A canvas cargo bed hangs between two long poles. Welded frames keep the poles apart. Each frame has two upright aluminium legs, 20 mm square, with 468 mm between their inner faces. We want one bar for three places, 60 a year.

In two places the bar lies under the canvas. Above the carrier's floor, the loaded canvas sags to 160 mm, and a moving winch rope passes below at up to 87 mm. There the canvas pulls each leg inward with about 350 N, 230 mm up.

In the third place the bar joins the tops of the legs at the bed's foot and stops the cargo. With the bed tilted 25 degrees, 150 kg pushes on it lengthwise with 620 N, perhaps all in the middle.

The bed is handled by two people, so grams count. Mud and rain are normal.

One bar has to resist bending in two directions: upright under the canvas and lengthwise at the foot. A rectangular tube, 20 wide and 40 high with a 2 mm wall, does both and is light.

Under the canvas there are 73 mm between rope and cloth. Set from 90 to 130 mm above the floor, the bar stays 3 mm above the rope and 30 mm below the sagging canvas, so cargo doesn't ride on a hard edge. The legs' pull acts 120 mm above its middle and bends it with 42 N m, which is 19 MPa.

The foot is the harder case, as the push comes against the 40 mm face, and the tube is only 20 mm deep that way. With 620 N in the middle of 468 mm the moment is 73 N m and the stress 50 MPa. That suits 6061-T6, also near its welds.

The tube is 20 mm wide like the legs, so the sides come flush and are easy to weld. It is stock, sawn square to 468 mm, and left bare, since aluminium stands the rain.

The part in FreeCAD (millimetres):

```python
"""Cross bar, drawn on end: its length runs along z from 0, and its 40 mm height along y."""

import FreeCAD as App
import Part
from FreeCAD import Vector

TUBE_T = 2
EXTRUDED_R = 1
POLE_X = 270
POLE_D = 32
KEEL_IN = POLE_X - POLE_D / 2
BAR = 20
BAR_HIGH = 40
BAR_L = 2 * (KEEL_IN - BAR)
width = BAR
height = BAR_HIGH
wall = TUBE_T
length = BAR_L
corner = EXTRUDED_R

tube = Part.makeBox(width, height, length, Vector(-width / 2, -height / 2, 0))
tube = tube.makeFillet(corner, [e for e in tube.Edges if e.BoundBox.ZLength > length / 2])
bore = Part.makeBox(
    width - 2 * wall,
    height - 2 * wall,
    length,
    Vector(-width / 2 + wall, -height / 2 + wall, 0),
)

result = tube.cut(bore)
Part.show(result)
```
